Each hand of a toy robot has a thumb that the child can swing through 30 degrees and that should stay where it is left. It sits between two faces 4.7 mm apart inside the hand, with a 3.25 mm bore on one side and a 5.4 mm seat for a 3 x 1.5 rubber ring on the other; both end 3.85 mm from the middle. The thumb leaves the hand through an opening 4.7 wide in the palm's wall, whose outside is 6.4 mm from the pivot. That opening reaches from 2.45 above the pivot to 6.5 below and ends the swing. A child may push the tip with 20 N. Both hands together need 120,000 thumbs a year.

Thumb and pivot are one ABS injection moulding, which saves a pin and its assembly. Two 3 mm journals stand out of the sides, 7.4 mm from end to end, and are laid into the hand before it closes. One of them carries the rubber ring that holds the pose.

The thumb is 4.4 mm wide, which leaves 0.15 mm a side, and 4.8 mm thick near the root. With the tip 21.6 mm from the pivot, a 20 N push bends it over the palm's edge with 20 x 15.2 = 304 N mm. The section's modulus is 4.4 x 4.8²/6 = 16.9 mm³, so the stress is 18 MPa, less than half of what ABS stands.

The heel is round about the pivot, so it clears the hand as it swings. Both sides are alike, and one mould serves left and right. It parts across the pivot and is gated at the root, where the hand hides the mark.

CAD program (build123d, mm):

```python
"""Thumb. About its pivot, which is z; x runs toward its tip."""

from build123d import *

HAND_PIN = 3
THUMB_W = 4.4
THUMB = [(0, 2.4), (8, 2.4), (14, 2.4), (18.5, 1.4), (21.6, -2.4), (20.6, -4.8), (18.2, -4.4), (15.5, -1.6), (9, -2.4), (0, -2.4)]


def softened(points, soft):
    """A curve along a row of corners, each rounded off."""
    poles = [points[0]]
    for before, corner, after in zip(points, points[1:], points[2:]):
        poles += [corner + (before - corner) * soft, corner, corner + (after - corner) * soft]
    spans = len(poles) - 2
    return Edge.make_bspline([*poles, points[-1]], [0] * 3 + list(range(spans + 1)) + [spans] * 3, 3)


with BuildPart() as thumb:
    with BuildSketch():
        with BuildLine():
            add(softened([Vector(*p) for p in THUMB], 0.33))
            ThreePointArc(THUMB[-1], (-THUMB[0][1], 0), THUMB[0])
        make_face()
    extrude(amount=THUMB_W / 2, both=True)
    Cylinder(HAND_PIN / 2, THUMB_W + 3)
    chamfer(thumb.edges().filter_by(lambda e: abs(e.center().Z) > THUMB_W / 2 + 1.4), 0.2)

result = thumb.part
```
